A cast cover closes the back of a robot's elbow, and the joint has to keep out dust and splashes (IP54). Take the forearm axis as datum, with y sideways and z up, in mm.

Both faces are flat. Their outline runs from y −56 to 56, up to z 92. Below z −56 it narrows to ±42 at about z −110. The housing's opening is 84 × 184, centred at z −8. Four M5 screws stand at y ±47, z −46 and 56.

A connector shelf 72 wide, centred on y 0, sticks out through the joint. At y −56 both castings are milled flush, and a second flat gasket lies across this joint line, so there must be no notch there. Some grease may be present. 300 a year.

Flat faces and four screws call for a soft, flat gasket. It is 1 mm NBR, which stands grease, laser-cut because 300 a year don't pay for a die.

The window is 74 × 184 mm. Its width comes from the shelf: 72 mm passes with 1 mm to spare on each side. Each 5.5 mm hole keeps 7.25 mm of rubber toward the inside, 2.25 mm of it on the housing's face.

The edge at y −56 is cut exactly flush, and its upper corner is left square. The second gasket can then bear on the rubber's edge without a gap. The far side and the top stay 0.5 mm back, so no rubber shows there, and their corners are rounded to 6 mm. The lower edge ends at z −108, which leaves a 6 mm strip under the window. That strip is thin, so the gasket must be laid on with care.

CAD program (build123d, mm):

```python
"""Rear cover gasket, drawn lying flat: x is the brief's y, y is the brief's z, and the thickness runs along z."""

from build123d import *

CLEAR = {3: 3.4, 4: 4.5, 5: 5.5, 6: 6.6, 8: 9, 10: 11, 12: 13.5}
ELBOW_HALF = 56
ELBOW_TOP = 92
REAR_SCREWS = [(s * 47, z) for s in (-1, 1) for z in (-46, 56)]  # y, z
GASKET = 1


def outline(points, radius=0):
    """A polygon; a point's third number, or else radius, rounds its corner."""
    with BuildSketch() as sketch:
        with BuildLine():
            Polyline([p[:2] for p in points], close=True)
        make_face()
        for p in points:
            if r := (p[2] if len(p) > 2 else radius):
                fillet(sketch.vertices().sort_by_distance((p[0], p[1], 0))[0], r)
    return sketch.sketch


def disc(r, at=(0, 0)):
    with BuildSketch() as sketch:
        with Locations(at):
            Circle(r)
    return sketch.sketch


def oblong(at, w, h, r, angle=0):
    with BuildSketch() as sketch:
        with Locations(at):
            SlotOverall(w, h, rotation=angle) if r >= h / 2 else RectangleRounded(w, h, r, rotation=angle) if r else Rectangle(w, h, rotation=angle)
    return sketch.sketch


def spun(points, plane=Plane.XY):
    """A section of (radius, height[, corner radius]) turned about the plane's normal."""
    with BuildPart() as part:
        revolve(Plane(plane.origin, plane.x_dir, -plane.y_dir) * outline(points), Axis(plane.origin, plane.z_dir))
    return part.part


def ring(outer, inner, low, high, plane=Plane.XY):
    return spun([(inner / 2, low), (outer / 2, low), (outer / 2, high), (inner / 2, high)], plane)


def holes(points, d, low, high):
    """Plain holes along z, off the part that is being built."""
    add([Pos(*p) * ring(d, 0, low, high) for p in points], mode=Mode.SUBTRACT)


def sheet(shape, thickness, *hole_sets):
    with BuildPart() as part:
        extrude(shape, thickness, dir=(0, 0, 1))
        for points, d in hole_sets:
            holes(points, d, -1, thickness + 1)
    return part.part


def gasket(outer, inner, screws, m):
    return sheet(outer - (inner - [disc(m + 3, p) for p in screws]), GASKET, (screws, CLEAR[m]))


rim = outline([(-ELBOW_HALF, ELBOW_TOP - 0.5, 0), (55.5, ELBOW_TOP - 0.5), (55.5, -56), (42, -108), (-42, -108), (-ELBOW_HALF, -56)], 6)

result = gasket(rim, oblong((0, -10), 74, 184, 10), REAR_SCREWS, 5)
```
